- Function: guide a hand-driven M12 screw that locks the outer frame of a calibration table for loading and transport.
- Datum: the near face of the turning frame's lug. The lug has a 15 mm hole, 14 mm deep, 16 mm above the mounting pad.
- Mounting pad: on the fixed housing, 90 × 90 mm, from 18 to 108 mm behind the lug. Four M6 threads stand 25 mm each way from its middle, where a 14 mm cable hole comes up.
- When home, the screw must stand about 7 mm in the lug; withdrawn, it must clear the lug by 5 mm or more and stay where it is set.
- An inductive sensor, 12 × 30 mm with 2 mm range, must tell home from clear. Its cable uses the hole in the pad.
- Side load at the screw's tip: 0.93 kN.
- 20 a year, indoors.

The sensor can only rise in the middle of the pad, 63 mm behind the lug, so the screw's head must work there. That makes the body long: 105 mm, with its nose 8 mm from the lug, and an M12 × 60 screw.

The hole for the screw runs 45 mm back from the nose. There a 20 mm counterbore begins, and its floor stops the head with the tip 15 mm out, 7 mm of it in the lug. Only the 20 mm at the nose are tapped. An M12 × 60 cap screw to ISO 4762 has only 36 mm of thread, and in 45 mm of tapped hole its plain shank jams with the tip still 9 mm inside the nose. So I bore the 25 mm next to the counterbore to 13.5 mm, which clears the 24 mm of shank. The oil and the nylon tip reach the screw in this bore. The sensor enters from below through a 12.1 mm hole and sees the head 1.2 mm away.

The section is a T: a 70 × 8 mm foot for the four M6 screws, and a 32 mm wide stem, 30 mm high in all.

The body stands on a fixed part, so its weight costs nothing. I mill it from C45, whose thread wears little under a steel screw. A 5 mm hole from above oils the thread. An M5 hole from the side takes a nylon-tipped screw that holds the setting.

CAD program (CadQuery, mm):

```python
"""Outer lock body. The origin is on the turning frame's axis: y is up, with the mounting pad at y = 210, and z runs back from the lug, whose near face is at z = 32."""

import cadquery as cq

CLEARANCE = {3: 3.4, 4: 4.5, 5: 5.5, 6: 6.6, 8: 9, 10: 11, 12: 13.5, 16: 17.5}
COUNTERBORE = {4: 8, 5: 10, 6: 11, 8: 15, 10: 18, 12: 20, 16: 28}
HOUSING_Z = (50, 260)
TOP_PAD_Y = 210
TOP_PAD_L = 90
TOP_PAD_SCREW = 25
LOCK_THREAD = 12
LOCK_PARK = 3
SENSOR_D = 12

# outer lock
radius, nose, length = 226, 40, 105
screw, travel, thread = 60, 18, 20
drag, oiler = 37, 5
width, base, base_t, top = 32, 70, 8, 240

TOP_PAD_Z = HOUSING_Z[0] + TOP_PAD_L / 2
SENSOR_HOLE = SENSOR_D + 0.1
DRAG_THREAD = 5

tapped = screw + LOCK_PARK - travel

tee = [
    (base / 2, TOP_PAD_Y),
    (base / 2, TOP_PAD_Y + base_t),
    (width / 2, TOP_PAD_Y + base_t),
    (width / 2, top),
    (-width / 2, top),
    (-width / 2, TOP_PAD_Y + base_t),
    (-base / 2, TOP_PAD_Y + base_t),
    (-base / 2, TOP_PAD_Y),
]
body = cq.Workplane("XY", origin=(0, 0, nose)).polyline(tee).close().extrude(length)

# A tapped nose with the drag screw's hole in its side, and a counterbore whose floor stops the head when it is home.
drag_screw = (
    cq.Workplane("YZ", origin=(width / 2, radius, nose + drag))
    .circle(DRAG_THREAD / 2)
    .extrude(-(width / 2 - 3))
)
lock_thread = (
    cq.Workplane("XY", origin=(0, radius, nose))
    .circle(LOCK_THREAD / 2)
    .extrude(tapped + 4)
)
lock_head = (
    cq.Workplane("XY", origin=(0, radius, nose + length))
    .circle(COUNTERBORE[LOCK_THREAD] / 2)
    .extrude(-(length - tapped))
)
# an M12 x 60 has only 36 of thread
shank_way = (
    cq.Workplane("XY", origin=(0, radius, nose + length))
    .circle(CLEARANCE[LOCK_THREAD] / 2)
    .extrude(-(length - thread))
)
oil_hole = (
    cq.Workplane("XZ", origin=(0, top, nose + drag))
    .circle(oiler / 2)
    .extrude(top - radius - 3)
)
screws = (
    cq.Workplane("XZ", origin=(0, TOP_PAD_Y + base_t, TOP_PAD_Z))
    .rarray(2 * TOP_PAD_SCREW, 2 * TOP_PAD_SCREW, 2, 2)
    .circle(CLEARANCE[6] / 2)
    .extrude(base_t)
)
sensor = (
    cq.Workplane("XZ", origin=(0, TOP_PAD_Y, TOP_PAD_Z))
    .circle(SENSOR_HOLE / 2)
    .extrude(-(radius - TOP_PAD_Y - 6))
)

result = (
    body.cut(drag_screw)
    .cut(lock_thread)
    .cut(lock_head)
    .cut(shank_way)
    .cut(oil_hole)
    .cut(screws)
    .cut(sensor)
)
```
